- Two upright posts of a stage frame stand 365 mm apart, face to face. The tie joins them, square to both.
- Two ties work together in each frame, 228 mm apart in height.
- The posts are 45 mm square. Joints are made with bought corner gussets, 40 mm wide, each with an M8 screw 34 mm from the corner. The screw's exact place along the tie is settled only at assembly.
- Gussets sit on the tie's upper face, its lower face or both.
- Load: the front post hangs from the ties with about 140 N. That gives some 250 N along each tie and 70 N across it.
- The frame is squared up by hand at assembly.
- Indoors, oil mist.
- Quantity: 240 a year.

Joints decide this part, because the loads are small. A slotted aluminium profile takes sliding nuts anywhere along its length, so the frame can be squared before the screws are tightened. Welded steel tube would be stiffer than needed, and would fix any error.

I use the 45 by 45 mm section, flush with the posts. Each face has an 8.2 mm slot for M8 nuts, so gussets fit above and below with the same stock. The section has about 1,020 mm² of metal, so 250 N along it gives only 0.25 MPa. The 70 N across it counts for more: even if one end took all the bending, 70 N x 365 mm on a section modulus of about 7,600 mm³ gives 3.4 MPa, which is still very little for this alloy.

The profile is bought in 6063-T6 and sawn to 365 mm. Its ends need no tapping, since the gussets do all the joining. The saw cut matters most: both ends must be square, because the posts are pulled against them.

CAD program (FreeCAD, mm):

```python
"""Frame tie. Its length runs along Z from one sawn end, and its upper face looks along +Y."""

import FreeCAD as App
import Part
from FreeCAD import Vector

SLOT_W, SLOT_LIP, SLOT_ROOM, SLOT_NUT, SLOT_DEPTH = 8.2, 4, 17, 5, 12  # slot 8 of aluminium profiles
SIDES = (-1, 1)
CENTRE = ((0, 0),)


def grid(xs, ys):
    return [(x, y) for x in xs for y in ys]


def pair(spacing, middle=0):
    return (middle - spacing / 2, middle + spacing / 2)


PROFILE = 45
TIE_L = 365


def rectangle(width, height, x=0, y=0):
    return Part.makePlane(width, height, Vector(x - width / 2, y - height / 2, 0))


def slotted(width, height, side_slots, cores):
    """Returns an extrusion's section: slots in all four faces, and a core hole for M8."""
    half = [(SLOT_W / 2, 0), (SLOT_W / 2, -SLOT_LIP), (SLOT_ROOM / 2, -SLOT_LIP),
            (SLOT_ROOM / 2, -SLOT_LIP - SLOT_NUT - 0.3), (SLOT_ROOM / 2 - 3, -SLOT_DEPTH)]
    points = [Vector(-x, y, 0) for x, y in half] + [Vector(x, y, 0) for x, y in half[::-1]]
    slot = Part.Face(Part.makePolygon(points + points[:1]))
    mouths = [(Vector(0, hand * height / 2, 0), 90 - 90 * hand) for hand in SIDES]
    mouths += [(Vector(hand * width / 2, y, 0), -90 * hand) for hand in SIDES for y in side_slots]
    cuts = [slot.transformed(App.Placement(place, App.Rotation(Vector(0, 0, 1), angle)).toMatrix())
            for place, angle in mouths]
    cuts += [Part.Face(Part.Wire(Part.makeCircle(6.8 / 2, Vector(x, y, 0)))) for x, y in cores]
    return rectangle(width, height).cut(cuts)


def voids(width, height, points):
    return [rectangle(width, height, x, y) for x, y in points]


height = PROFILE
length = TIE_L

wall = 2.5
void_w, void_h = (PROFILE - SLOT_ROOM) / 2 - 2 * wall, (height - SLOT_ROOM) / 2 - 2 * wall
section = slotted(PROFILE, height, (0,), CENTRE)
section = section.cut(voids(void_w, void_h, grid(pair(PROFILE - 2 * wall - void_w), pair(height - 2 * wall - void_h))))
profile = section.Faces[0].extrude(Vector(0, 0, length))

result = profile
Part.show(result)
```
